An axial pump in a pool robot needs an outlet duct to lead its jet to a grille. Use the pump's axis and the joint face of the intake guard as datum. The 40 mm impeller fills the first 6 mm, and its nut and shaft end reach 10 mm. The guard centres a round outside of up to 46 mm and has two cored 2.3 mm screw holes, 29 mm to the left and right of the axis. The back of the grille crosses the axis at 29.9 mm and leans 45°, with its top toward the pump. Its slots span 41 mm. From below, a saddle of 23 mm radius steadies the duct 7 mm out. The jet should leave 25° upward, to press the robot down. Flow is about 1 l/s at up to 0.05 bar, in chlorinated water, shaded by a hood.

The duct is also the impeller's shroud, so its bore starts at 41.7 mm and leaves about 0.85 mm at the blade tips. That is close enough to pump and wide enough for grit.

From 9 mm on, a ramp rises at 25° from the floor of the bore and turns the jet. There is no room for a proper bend in 30 mm. Bore and ramp both narrow toward the outlet, so a single core draws out at the impeller's end.

The outlet is a plate of about 51 x 50 mm, 2 mm thick, parallel to the grille and 0.3 mm behind it. It covers the gap round the jet without touching, so the duct can't push on the hood.

Walls are 2.1 mm. Two lugs with 3.3 mm holes take the screws. ABS does here, since no sun reaches it.

The model, in CadQuery:

```python
"""Front duct. x points out of the pump, z up; the pump's axis lies at y = 0, z = 135 and the guard's joint face at x = 69."""

import math
import cadquery as cq

WALL = 2.4
HINGE_X = 72.3
HINGE_Z = 167.2
LEAN = 45
FLAP_LENGTH = 57
FLAP_UNDER = -1.5
SEAT = FLAP_UNDER - 0.05
PUMP_Z = 135
DUCT_X, DUCT_D, DUCT_WALL, ELBOW_X, JET_RISE = 69, 41.5, 2.2, 78, 25
DUCT_SCREW_Y = 29
CLEAR_D = 3.3


def on_flap(s, n):
    """The x and z of the place s down from the hinge of the flap that covers the grille, and n out of the flap's plane, which is parallel to the grille."""
    a = math.radians(LEAN)
    return HINGE_X + s * math.sin(a) + n * math.cos(a), HINGE_Z - s * math.cos(a) + n * math.sin(a)


def duct_tube(x0, wall=0.0):
    """The bore or the outside of a duct: round about the impeller, then a ramp turns the jet up."""
    length = 125 - x0
    r = DUCT_D / 2 + 0.125 + wall
    less = length * math.tan(math.radians(0.55))
    tube = cq.Workplane(obj=cq.Solid.makeCone(r, r - less, length, cq.Vector(x0, 0, PUMP_Z), cq.Vector(1, 0, 0)))
    rise = math.radians(JET_RISE)
    ramp = (
        cq.Workplane(cq.Plane((ELBOW_X, 0, PUMP_Z - DUCT_D / 2), xDir=(0, 1, 0), normal=(math.cos(rise), 0, math.sin(rise))))
        .workplane(offset=-30)
        .polyline([(y, z - wall) for y, z in ((-40, 0.5), (0, 0), (40, 0.5), (40, -70), (-40, -70))])
        .close()
        .extrude(120)
    )
    return tube.cut(ramp)


MOUTH = SEAT - WALL - 0.3

# screw lugs, flat on the joint face
lug_top = DUCT_WALL + 0.1
lugs = (
    cq.Workplane("XZ", origin=(DUCT_X, -18, PUMP_Z))
    .center((lug_top - 2) / 2, 0)
    .rect(lug_top + 2, 7.2)
    .extrude(DUCT_SCREW_Y + 3.5 - 18, taper=0.6)
    .cut(cq.Workplane("XY").box(10, 100, 20).translate((DUCT_X - 5, 0, PUMP_Z)))
    .mirror("XZ", union=True)
)

# flange around the mouth
flange = (
    cq.Workplane("XZ")
    .polyline([on_flap(s, MOUTH + n) for s, n in ((6, 1), (6, -2), (FLAP_LENGTH, -2), (FLAP_LENGTH, 1))])
    .close()
    .extrude(25, taper=0.7)
    .mirror("XZ", union=True)
)

# everything beyond the plane of the mouth
lean = math.radians(LEAN)
mouth_x, mouth_z = on_flap(0, MOUTH)
beyond = (
    cq.Workplane(cq.Plane((mouth_x, 0, mouth_z), xDir=(math.sin(lean), 0, -math.cos(lean)), normal=(math.cos(lean), 0, math.sin(lean))))
    .center(30, 0)
    .rect(180, 100)
    .extrude(80)
)

screws = (
    cq.Workplane("YZ", origin=(DUCT_X - 1, 0, PUMP_Z))
    .pushPoints([(DUCT_SCREW_Y, 0), (-DUCT_SCREW_Y, 0)])
    .circle(CLEAR_D / 2)
    .extrude(5)
)

result = (
    duct_tube(DUCT_X, DUCT_WALL - 0.1)
    .union(lugs)
    .union(flange)
    .cut(beyond)
    .cut(duct_tube(DUCT_X - 1))
    .cut(screws)
)
```
